- Datum: motor axis at floor level, z up, +x toward the craft's centre.
- The piece is one of four landing feet on a 12 g quadcopter. It also holds the lower half of a motor.
- Motor: 6 mm can, lower rim at z = 1.7. Two 0.6 mm leads come out underneath and go off sideways at about 48° from +x. They are already soldered when the foot goes on from below.
- Board: underside at z = 7.6, with a 7.2 mm hole round the motor and notches at +x and -x out to radius 4.6.
- Holder above the board: two straps hang down at +x and -x, inner radius 3.9, with eyes 2.3 and 1.7 mm wide. The eyes' sills are at z = 4.1 and rise outward at 12°.
- Loads: 10 N up from the floor, which must not pass through the motor; 30 N by the same way when a thumb pushes the holder above home; 10 N down on the motor when its propeller is pressed on.
- Quantity: 800,000 a year.

A landing has to bypass the motor, so the foot needs its own path to the board. A collar 8.6 mm across, in two arcs that leave the straps free, bears on the underside. At 10 N that is little more than 1 MPa, and at the thumb's 30 N about 3.5 MPa, which PA6 and the board bear easily.

The can rests on a ledge at 1.7 mm, which takes the push when a propeller goes on. Below the ledge a well 1 mm deep gives the leads room to turn. They leave by a slit 1.3 mm wide, enough for both side by side. It is open to the rim, so the foot slides on over soldered leads.

Two ribs 5.8 mm apart grip the can. Two lugs reach radius 4.3, so each strap springs 0.4 mm over a ramp 3 mm long before it catches. One lug is too wide for the other's eye, so the slit always faces the leads.

PA6 suits the knocks and the press fit. Ramps and slit open toward the rim, so a two-plate mould makes the piece without slides.

CAD program (CadQuery, mm):

```python
"""Motor foot. Stands on the floor (z = 0); its collar bears against the board's underside."""

import math
import cadquery as cq

FOOT_H = 7.6  # floor to the board's underside
BOARD_T = 1  # ordered to +-0.05, which the play of the holders' catches takes up
DECK = FOOT_H + BOARD_T  # the board's top face
MOTOR_SEAT = 1.7  # floor to the motor's lower rim
DRAFT, SHUT_OFF = 1, 3  # on walls; wherever a mould's steel closes on steel
SOCKET_D, MOUTH_D = 6.05, 6.1  # clear of the 6 mm can
RIB_D, RIB_W, RIB_LEAD = 5.8, 0.6, 1.2  # two ribs grip the can
LEAD_IN = 0.2
FLANGE_D = 9
EYES = {0: 2.3, 180: 1.7}
EYE_SILL = -4.5
STRAP_R = 3.9
CATCH, CATCH_SLOPE, CATCH_PLAY = 0.4, 12, 0.15  # each sill snaps in under its lug with this play, on a slope that locks itself
LUG_R, LUG_LAND, LUG_PLAY = STRAP_R + CATCH, 0.35, 0.25
LUG_Z = DECK + EYE_SILL + CATCH_PLAY  # the lugs' catching faces
FOOT_D, FOOT_SOLE_D, FOOT_FLOOR = 7.35, 6.8, 0.7
COLLAR_D, COLLAR_T, COLLAR_ARC = 8.6, 0.6, 100  # two arcs, which bear under the board
WELL_D = 5  # room for the leads under the motor
SLIT_W, SLIT_TURN = 1.3, 48  # the leads' slit, beside the inner strap


def lean(height, draft=DRAFT):
    """How far a drafted wall of this height leans."""
    return height * math.tan(math.radians(draft))


def grip_ribs(root, mouth, turn):
    """Two ribs from a socket's end to its mouth, where they taper out. The can bends the wall into an oval, which strains it by about 1%."""
    outward, back = math.copysign(1, mouth - root), MOUTH_D / 2 + 0.05
    return (
        cq.Workplane("XZ")
        .polyline([(RIB_D / 2, root), (RIB_D / 2, mouth - outward * RIB_LEAD), (back, mouth - outward * LEAD_IN), (back, root)])
        .close()
        .extrude(RIB_W / 2, both=True)
        .mirror("YZ", union=True)
        .rotate((0, 0, 0), (0, 0, 1), turn)
    )


def catch_prism(outline, turn):
    """A prism through a strap, which rises outward at the catch's slope. outline: its section at the sill's inner edge."""
    way = cq.Vector(1, 0, lean(1, CATCH_SLOPE))
    section = (
        cq.Workplane("YZ", origin=(STRAP_R / 2, 0, -lean(STRAP_R / 2, CATCH_SLOPE)))
        .polyline(outline)
        .close()
        .val()
    )
    prism = cq.Solid.extrudeLinear(section, [], way * (FLANGE_D / 2))
    return cq.Workplane(obj=prism).rotate((0, 0, 0), (0, 0, 1), turn)


def foot_bore():
    """The room for the motor and its leads inside the foot."""
    section = (
        cq.Sketch()
        .polygon([(0, FOOT_FLOOR), (WELL_D / 2 - 0.3, FOOT_FLOOR), (WELL_D / 2, MOTOR_SEAT), (SOCKET_D / 2, MOTOR_SEAT),
                  (MOUTH_D / 2, FOOT_H - LEAD_IN), (MOUTH_D / 2 + LEAD_IN / 2, FOOT_H), (0, FOOT_H), (0, FOOT_FLOOR)])
        .vertices(cq.selectors.NearestToPointSelector((WELL_D / 2, FOOT_FLOOR, 0)))
        .fillet(0.5)
    )
    bore = cq.Workplane("XZ").placeSketch(section).revolve(360, (0, 0, 0), (0, 1, 0))
    return bore.cut(grip_ribs(MOTOR_SEAT, FOOT_H, 90))


def flared(width, bottom):
    """An outline that widens from this height to beyond the foot's rim."""
    top = width / 2 + lean(DECK - bottom, SHUT_OFF)
    return [(-width / 2, bottom), (width / 2, bottom), (top, DECK), (-top, DECK)]


def lead_slit():
    """Open to the rim: the foot slides on straight, over leads that are already soldered."""
    outline = flared(SLIT_W, FOOT_FLOOR)
    section = cq.Sketch().polygon(outline + outline[:1]).vertices("<Y").fillet(0.3)
    return (
        cq.Workplane("YZ")
        .placeSketch(section)
        .extrude(COLLAR_D)
        .rotate((0, 0, 0), (0, 0, 1), SLIT_TURN)
    )


def lug_prisms():
    """What lies between each lug's sides, above its catching face."""
    return [catch_prism(flared(eye - LUG_PLAY, LUG_Z), turn) for turn, eye in EYES.items()]


# round like the straps, each with a long lead-in ramp
lug_round = (
    cq.Workplane("XZ")
    .polyline([(0, 0), (LUG_R, 0), (LUG_R, LUG_Z + LUG_LAND), (FOOT_D / 2, FOOT_H), (0, FOOT_H)])
    .close()
    .revolve(360, (0, 0, 0), (0, 1, 0))
)

section = (
    cq.Sketch()
    .polygon([(0, 0), (FOOT_SOLE_D / 2, 0), (FOOT_D / 2 - lean(FOOT_H - MOTOR_SEAT), MOTOR_SEAT), (FOOT_D / 2, FOOT_H), (0, FOOT_H), (0, 0)])
    .vertices(cq.selectors.BoxSelector((1, -1, -1), (FOOT_D, MOTOR_SEAT + 0.1, 1)))
    .fillet(0.7)
)
foot = cq.Workplane("XZ").placeSketch(section).revolve(360, (0, 0, 0), (0, 1, 0))

collar = (
    cq.Workplane("XZ")
    .polyline([(SOCKET_D / 2, FOOT_H - 3 * COLLAR_T), (COLLAR_D / 2 - lean(COLLAR_T), FOOT_H - COLLAR_T), (COLLAR_D / 2, FOOT_H), (SOCKET_D / 2, FOOT_H)])
    .close()
    .revolve(COLLAR_ARC, (0, 0, 0), (0, 1, 0))
)
for side in (90, 270):  # the collar
    foot = foot.union(collar.rotate((0, 0, 0), (0, 0, 1), side - COLLAR_ARC / 2))

for prism in lug_prisms():
    foot = foot.union(prism.intersect(lug_round))

result = foot.cut(foot_bore()).cut(lead_slit())
```
